A sign weighing 2.3 kg with its cards is stored upright against a cloth-covered leaf and stands on its two legs. This part holds the foot of one leg to the leaf. The leg is a tube 17.5 mm across with an 18 mm end cap, and its axis is 9.7 mm in front of the cloth and 41 mm from the leaf's side edge. The sign is tipped forward by 3 degrees and then lifted out, and its lowest cross rail is 71 mm above the foot. A separate cloth floor is sewn inside, level with the foot, and passes on up to 23 N in a jolt. The place is wet and dirty. Two go on each bag, so 2,000 a year.

A band round the leg, sewn down on both sides, holds the foot and stays open at the top. I use 50 mm webbing, 1.5 mm thick, because its woven edges need no hem and its cut ends only have to be sealed. It reaches to about 50 mm above the foot, which keeps it some 21 mm below the rail.

Tipping by 3 degrees moves the leg forward by 50 x tan 3° = 2.6 mm at the band's top edge, so I leave 3 mm in front of the tube. The inside is then 21.5 mm deep. The front is 16 mm wide and the sides run back to the leaf at 50 degrees, which lets the webbing bend gently, at a 4 mm radius.

The sewn ends are 22 mm long toward the leaf's middle but only 12 mm toward its side, where the edge is close. The bends take 2 mm of each, so 20 and 10 mm lie flat for the stitches. One band takes about 106 mm of webbing.

CAD program (CadQuery, mm):

```python
"""Foot pocket. Webbing round the leg, stitched down on both sides.

The cloth is at z = 0 and the leg runs along y, over x = 0; y = 0 is the band's mid height, and +x points to the leaf's side edge.
"""

from math import radians, tan
import cadquery as cq

TUBE_D = 25.4 * 11 / 16
BOARD_PLAY = 1  # behind the tubes
FOOT_POCKET_H, FOOT_POCKET_FRONT, FOOT_ANGLE, FOOT_POCKET_R = 50, 16, 50, 4
FOOT_SEAMS = (22, 12)  # toward the bag's middle, and toward its edge
FOOT_PLAY = 3  # before the leg, so that the sign can tip forward
WEB_T = 1.5  # webbing
FOOT_SLANT, FOOT_DEPTH = radians(FOOT_ANGLE), FOOT_PLAY + TUBE_D + BOARD_PLAY
FOOT_POCKET_BACK = FOOT_POCKET_FRONT + 2 * FOOT_DEPTH / tan(FOOT_SLANT)
FOOT_SKEW = WEB_T / 2 * tan(FOOT_SLANT / 2)

# half widths at the back and the front, inside and outside of the webbing
back_in, front_in = FOOT_POCKET_BACK / 2, FOOT_POCKET_FRONT / 2
back_out, front_out = back_in + 2 * FOOT_SKEW, front_in + 2 * FOOT_SKEW
start = -back_in - FOOT_SKEW - FOOT_SEAMS[0]
end = back_in + FOOT_SKEW + FOOT_SEAMS[1]

result = (
    cq.Workplane("XZ")
    .polyline([
        (start, 0), (-back_in, 0), (-front_in, FOOT_DEPTH),
        (front_in, FOOT_DEPTH), (back_in, 0), (end, 0),
        (end, WEB_T), (back_out, WEB_T), (front_out, FOOT_DEPTH + WEB_T),
        (-front_out, FOOT_DEPTH + WEB_T), (-back_out, WEB_T), (start, WEB_T),
    ])
    .close()
    .extrude(FOOT_POCKET_H / 2, both=True)
)

# both faces of the webbing bend about the same centres
for x, z, radius in (
    (back_in, 0, FOOT_POCKET_R + WEB_T / 2),
    (back_out, WEB_T, FOOT_POCKET_R - WEB_T / 2),
    (front_in, FOOT_DEPTH, FOOT_POCKET_R - WEB_T / 2),
    (front_out, FOOT_DEPTH + WEB_T, FOOT_POCKET_R + WEB_T / 2),
):
    for side in (-1, 1):
        result = result.edges(cq.selectors.NearestToPointSelector((side * x, 0, z))).fillet(radius)
```
